A moving fork in a pneumatic valve leans sideways on two track rollers, one on each aluminium side frame. Your part is the fixed axle for one roller, which has a 12 mm bore and a hub 15 mm wide that sits against the frame's face.

From that face the frame offers a 12 mm blind hole, 22 mm deep, with another bore only 5 mm beyond it. On the other side, the fork's cheek passes 19 mm from the face. The roller brings up to 4.8 kN, square to the axle, at every closing stroke, a million times. It must be removable with the frame off. Room air, grease, 60 °C in work, 150 °C in bakes; 800 pieces a year.

The axle is held at one end only, so its grip in the aluminium matters most. I use nearly all of the hole: 21 mm is ground to 12.03 mm for a 0.03 mm press. The load acts 19 mm from the middle of that length, and the peak pressure is 4,800 / (12 x 21) x (1 + 6 x 19/21) = 122 MPa, well under the yield of 6061. At 150 °C the aluminium grows away from the steel by 0.018 mm, so some press remains.

The last millimetre in the hole and all that stands out is 11.98 mm, which lets the roller slide on. Bending where the press begins is 4,800 x 8.5 / 169 = 241 MPa, light for hardened 42CrMo4.

A circlip groove, 11.5 mm in diameter and 1.1 wide, begins 15 mm from the face. The axle ends at 18 mm, 1 mm short of the passing fork. It is turned, hardened and then ground on both diameters.

CAD program (build123d, mm):

```python
"""Backup pin."""

from build123d import *

AXLE_D = 12
AXLE_PLAY = 0.02
ROLLER_W = 15
CLIP_D, CLIP_SLOT, AXLE_END = 11.5, 1.1, 3  # DIN 471, 12 x 1
BACKUP_SUNK = 22
PRESS = 0.03
UP = (Align.CENTER, Align.CENTER, Align.MIN)


def make_ring(outer, inner, height, align=UP):
    with BuildPart() as ring:
        Cylinder(outer / 2, height, align=align)
        Hole(inner / 2)
    return ring.part


def groove(surface, size, z):
    root, width = size
    with Locations((0, 0, z)):
        add(make_ring(max(surface, root), min(surface, root), width, Align.CENTER), mode=Mode.SUBTRACT)


def rim(piece, z):
    """The largest round edge at a height."""
    return piece.edges().filter_by(GeomType.CIRCLE).filter_by_position(Axis.Z, z - 0.01, z + 0.01).sort_by(SortBy.RADIUS)[-1]


end = ROLLER_W + AXLE_END
with BuildPart() as pin:
    with Locations((0, 0, -BACKUP_SUNK)):
        Cylinder((AXLE_D + PRESS) / 2, BACKUP_SUNK - 1, align=UP)
        Cylinder((AXLE_D - AXLE_PLAY) / 2, BACKUP_SUNK + end, align=UP)
    chamfer([rim(pin, -BACKUP_SUNK), rim(pin, end)], 0.5)
    groove(AXLE_D, (CLIP_D, CLIP_SLOT), ROLLER_W + CLIP_SLOT / 2)

result = pin.part
```
